Job: hold a satellite receiver with compass under the tail of a small aircraft's deck, open to the sky and away from the power leads.

Datum is the centre of a 20 mm square window in the 2 mm deck, at the deck's underside. The receiver is 22 mm square and 6 mm high, with an 18 mm antenna patch 4 mm higher. The patch should reach 1 mm up into the window. A 0.5 mm polycarbonate cover, bonded on top of the deck, keeps rain out of the window and lets the signals through. A plug socket 9.6 mm wide stands 4 mm out of the receiver's front; its lead arrives 4 mm below the deck. M2 holes wait in the deck at 17 mm to each side. The deck is 44 mm wide there and ends 19 mm behind the datum.

The receiver weighs 8 g, so even a 3 g landing loads it with 0.24 N. Some rain and condensation will get in. The piece itself must not be magnetic. 300 a year.

With almost no load, position and drainage set the shape. I print it in PA12 powder, which is not magnetic and needs no mould at 300 a year.

The box is 28 by 32 mm and 13 mm deep, with 1.2 mm walls. Two ledges lie 9 mm under the deck, so the 10 mm high receiver brings its patch 1 mm into the window. The walls leave the receiver 1.8 mm of play at each side, so thin double-sided tape on the ledges holds it, with the patch centred in the window. Between the ledges the floor drops another 2.8 mm. Water collects there, below the electronics, and leaves by two 3 mm holes at the front and rear.

The front wall has a slot 10.4 mm wide, open at the top and 6.5 mm deep, so the socket drops in with the receiver. Two lugs, 3 mm thick, meet the deck's M2 holes. They measure 41 mm over all and stay inside the tail's edges. Their screws sit only 17 mm from the receiver's centre, so screws and nuts must be brass: steel ones can be magnetised and disturb the compass.

The model, in OpenSCAD:

```openscad
// Tail box. Holds satellite receiver and compass far from the power leads. Its origin is on the deck's underside.

$fn = 96;

BELLY_Z = 148;  // from the ground to the underside of the fuselage's bottom plate
PLATE_T = 2;
HULL_H = 40;  // from the top of that plate to the deck's underside
FLOOR_Z = BELLY_Z + PLATE_T;
DECK_Z = FLOOR_Z + HULL_H;
WALL = 1.2;  // printed covers
M2_CLEAR = 2.4;
PRINT_FIT = 0.4;
TAIL_BOX = [28, 32, 13];
TAIL_LUG_X = 17;
TAIL_LUG_T = 3;
GNSS_SIZE = 22;
GNSS_SOCKET = [9.6, 4];
DRAIN_D = 3;

TAIL_WAY_Z = 186;
GNSS_SEAT = -9;

eps = 0.01;

w = TAIL_BOX[0];
l = TAIL_BOX[1];
h = TAIL_BOX[2];

// Block with rounded upright edges, hanging from the deck.
module block(x, y, depth, radius) {
    translate([0, 0, -depth])
        linear_extrude(depth)
            offset(r = radius) offset(delta = -radius)
                square([x, y], center = true);
}

// Pocket from z0 up through the open top.
module pocket(x, y, z0) {
    translate([-x / 2, -y / 2, z0])
        cube([x, y, eps - z0]);
}

module hole(d, z0, z1) {
    translate([0, 0, z0 - eps])
        cylinder(d = d, h = z1 - z0 + 2 * eps);
}

difference() {
    union() {
        block(w, l, h, 1.5);
        block(2 * TAIL_LUG_X + 7, 7, TAIL_LUG_T, 3);
    }
    pocket(w - 2 * WALL, l - 2 * WALL, GNSS_SEAT);
    pocket(GNSS_SIZE - 4, l - 2 * WALL, WALL - h);
    translate([0, l / 2, 0])
        pocket(GNSS_SOCKET[0] + 2 * PRINT_FIT, l, TAIL_WAY_Z - DECK_Z - 2.5);
    for (side = [-1, 1]) {
        translate([0, side * (l - 2 * WALL - DRAIN_D - 1) / 2, 0])
            hole(DRAIN_D, -h, GNSS_SEAT);
        translate([side * TAIL_LUG_X, 0, 0])
            hole(M2_CLEAR, -h, 0);
    }
}
```
